A truck's steered drive wheel hangs from one piece, which is screwed into the chassis from above. Datum: the steering axis; x across, y toward the nose.

1. Seats, all level: two pads 70 × 76 mm centred on (±208, 0), with M10 threads 21 mm to each side and an 8 mm dowel at y = 22; one ledge with M10 threads at (±40, −143).
2. Slewing bearing below: spigot 79.96 mm, ten M5 screws on 97.
3. Steering gearbox on top: 60 mm flange, pilot 50, four M5 on 70. Its pinion must run 143 mm from the axis, behind and to the left at 45°.
4. An M12 switch looks down at (102, 0).
5. A bulkhead stands at y = −164, with a weld at its foot.
6. Wheel forces in a stop: 6.5 kN up; 2.8 kN along the floor in any direction, 0.45 m below.
7. 300 a year.

Everything that must line up for steering sits on this plate, so I make it one flat piece of 15.9 mm S355. It is laser-cut and drilled; the spigot's seat, the gearbox's pilot and the dowel holes are then finished in one set-up. That fixes the gears' centre distance without adjustment. The dowels are tight in pads welded to the chassis, 416 mm apart. Two round holes of 8.00 mm would leave no play for the pins and none for an error in that distance, and the plate wouldn't drop over them. So the left hole is 8.03 mm, and the right one is a slot 8.03 mm wide and 10 mm long, pointing at the first. The slot gives 1 mm each way, more than the 0.5 mm that the M10 screws have in their 11 mm holes.

The wheel's 6.5 kN bends the plate between the pads with 676 N m at most. Across the 80 mm hole 182 mm of width remains, so the stress is about 88 MPa; a stop with the wheel turned across adds 630 N m and makes it 170. The worst is a floor force aslant toward the nose: the plate then also presses on the ledge, and the pads must hold that down too. Straight toward the nose this adds 4.4 kN × (208 − 40) mm = 740 N m; aslant, the sum is 676 + √(740² + 630²) = 1,648 N m at most. That makes 215 MPa, only just under the 235 at which S235 yields. A margin of 9% is too thin for the piece that holds the wheel, so the plate is cut from S355: at the same thickness that leaves 355 / 215 = 1.65.

Braking tilts the unit with 2.8 kN × 0.45 m = 1.26 kN m. Two pads in one line can't resist that; the ledge 143 mm behind them does, with 8.8 kN on two M10 screws.

The outline is a bar between the pads, widened at the front round the bearing and at the back for gearbox and ledge. It stops 7 mm short of the bulkhead, clear of the weld.

CAD program (CadQuery, mm):

```python
"""Drive deck. Screwed to the chassis at three seats, so that the payload presses the drive wheel to the floor. Cut from S355."""

from math import cos, radians, sin
import cadquery as cq

T13 = 12.7
T16 = 15.88
CLEAR = {3: 3.4, 4: 4.5, 5: 5.5, 6: 6.6, 8: 9, 10: 11, 16: 16.5}
SENSOR_HOLE = 12.5
SIDES = (-1, 1)
MAST_Y = 28
CHANNEL_W = 76.2
BULK_Y = MAST_Y + CHANNEL_W / 2
STEER_Y = 243
SLEW = (2, 20, 123)
SLEW_D = 80
SLEW_INNER = 97
SLEW_HOLES = 10
PINION_ANGLE = 225
GEARBOX_PCD = 70
ZERO_SWITCH = (102, 0)
PAD_X, PAD_W, PAD_L, PAD_SCREWS, PAD_DOWEL = 208, 70, 76, [(s * 21, 0) for s in SIDES], (0, 22)
DOWEL_PLAY, DOWEL_SLOT_L = 0.03, 10  # the dowels are tight in the pads, and a slip fit in the deck
LEDGE_HALF = 60
LEDGE_SCREWS = [(s * 40, 100) for s in SIDES]
DRIVE_DECK_SCREWS = [(s * PAD_X + x, y) for s in SIDES for x, y in PAD_SCREWS] + [(x, y - STEER_Y) for x, y in LEDGE_SCREWS]
DRIVE_DECK_DOWELS = [(s * PAD_X + PAD_DOWEL[0], PAD_DOWEL[1]) for s in SIDES]


def polar(r, angle, about=(0, 0)):
    return (about[0] + r * cos(radians(angle)), about[1] + r * sin(radians(angle)))


def ring_of(d, count, start=0):
    return [polar(d / 2, start + 360 * k / count) for k in range(count)]


PINION = polar(SLEW[0] * (SLEW[1] + SLEW[2]) / 2, PINION_ANGLE)


def plate(thickness, *corners):
    """A polygonal plate; a third number rounds that corner."""
    body = cq.Workplane("XY").polyline([c[:2] for c in corners]).close().extrude(thickness)
    for corner in corners:
        if len(corner) > 2 and corner[2]:
            middle = (corner[0], corner[1], thickness / 2)
            body = body.edges("|Z").edges(cq.selectors.NearestToPointSelector(middle)).fillet(corner[2])
    return body


ear, end, back, (px, py) = PAD_L / 2, PAD_X + PAD_W / 2, BULK_Y + T13 + 7 - STEER_Y, PINION
deck = plate(T16, (end, -ear, 8), (end, ear, 8), (150, ear, 40), (60, 105, 50), (-60, 105, 50), (-150, ear, 40), (-end, ear, 8), (-end, -ear, 8),
             (px - 40, -ear, 15), (px - 40, back, 30), (LEDGE_HALF, back, 15), (150, -ear, 40))
deck = (
    deck.faces(">Z").workplane(origin=(0, 0, 0))
    .pushPoints([(0, 0)]).hole(SLEW_D)
    .pushPoints(DRIVE_DECK_SCREWS).hole(CLEAR[10])
    .pushPoints([DRIVE_DECK_DOWELS[0]]).hole(8 + DOWEL_PLAY)
    # the second dowel's slot points at the first
    .pushPoints([DRIVE_DECK_DOWELS[1]]).slot2D(DOWEL_SLOT_L, 8 + DOWEL_PLAY).cutThruAll()
    .pushPoints([PINION]).hole(50)  # pilot of the 60 gearbox flange
    .pushPoints(ring_of(SLEW_INNER, SLEW_HOLES) + [(px + x, py + y) for x, y in ring_of(GEARBOX_PCD, 4, 45)]).hole(CLEAR[5])
    .pushPoints([ZERO_SWITCH]).hole(SENSOR_HOLE)
)

result = deck
```
